- A fan tray's steel cage must make electrical contact with the roof and floor of its bay. One of these strips does it on each; 100,000 a year.
- Datum: height from the cage's outer surface, y rearward from the tray's face, x from the centre plane.
- The cage is 0.6 mm sheet. It has slots 4.8 mm along x and 1.6 mm along y, centred at x = ±4.75 and ±14.25, y = 4.5 and 14.3. They are the only fixing.
- The bay's surface lies 0.9 to 1.2 mm above the cage. The bay is 42.1 mm wide, and no gap in the contact may exceed 6 mm.
- The tray slides in rearward, so the bay's edge crosses the strip from rear to front.
- A bracket covers the cage behind y = 14.4.

The contact must give by a few tenths of a millimetre in very little height, which calls for thin spring metal: phosphor bronze, 0.08 mm, nickel plated. It is blanked and slit in a die, then arched and hooked on a multi-slide.

Seven fingers at a pitch of 4.75 mm arch 1.55 mm above the cage, so the bay presses them down by 0.35 to 0.65 mm. The slits are 0.45 mm. The end fingers reach x = ±16.4, which leaves 4.65 mm to the side walls with the tray centred.

Four fingers end in hooks at front and rear, with lips 1.15 mm long that turn toward each other under the sheet. The three between them have no hooks and are free at the front, where they slide as the arch flattens.

A spine joins all seven at the rear. The bay's edge meets that joined end first and runs up the arch, so it can't catch a loose finger.

The part in CadQuery (millimetres):

```python
"""EMI strip."""

import cadquery as cq

GRILLE_T = 0.6
STRIP_T, STRIP_R = 0.08, 0.2
FINGERS, FINGER_PITCH, SLIT, SPINE_Y = 7, 4.75, 0.45, 12
ARCH_FROM, ARCH_TO, ARCH_H, ARCH_R, LIP = 5.1, 13.7, 1.7, 2.5, 1.15  # the lips stay hooked with the arch pressed down to 0.9 above the cage
LIP_Z = -GRILLE_T - STRIP_T / 2
ARCH_PATH = [(ARCH_FROM, LIP_Z), (ARCH_FROM, 0), ((ARCH_FROM + ARCH_TO) / 2, ARCH_H), (ARCH_TO, 0), (ARCH_TO, LIP_Z)]
FOOT = 0.2  # the plain fingers end this far inside the hooks
FINGER_X = [(k - FINGERS // 2) * FINGER_PITCH for k in range(FINGERS)]


def span(xs, width, y0, y1, z0, z1):
    """Equal blocks centred on each x, between two pairs of faces."""
    return (
        cq.Workplane("XY", origin=(0, 0, z0))
        .pushPoints([(x, (y0 + y1) / 2) for x in xs])
        .rect(width, y1 - y0)
        .extrude(z1 - z0)
    )


half = (FINGER_PITCH - SLIT) / 2
length = 2 * (FINGER_X[-1] + half)
top = ARCH_H + 1

# a closed tube of sheet, opened below between the lips
arch = (
    cq.Workplane("YZ")
    .polyline(ARCH_PATH)
    .close()
    .offset2D(STRIP_T / 2, "intersection")
    .extrude(length / 2, both=True)
    .edges("|X and (not >Z)")
    .fillet(STRIP_R + STRIP_T)
    .edges(">Z")
    .fillet(ARCH_R + STRIP_T)
    .faces("|X")
    .shell(-STRIP_T)
    .cut(span([0], length + 2, ARCH_FROM + LIP, ARCH_TO - LIP, -1.5 * GRILLE_T, -GRILLE_T / 2))
)

fingers = (
    span(FINGER_X[::2], 2 * half, 0, ARCH_TO + 1, -top, top)  # hooked fingers
    .union(span(FINGER_X[1::2], 2 * half, ARCH_FROM + FOOT, SPINE_Y, -top, top))
    .union(span([0], FINGER_X[-1] - FINGER_X[0], SPINE_Y, ARCH_TO - FOOT, -top, top))
)

strip = arch.intersect(fingers).cut(
    span(FINGER_X[1::2], 2 * (half + SLIT), 0, ARCH_TO, -1.5 * GRILLE_T, -GRILLE_T / 2)
)

result = strip
```
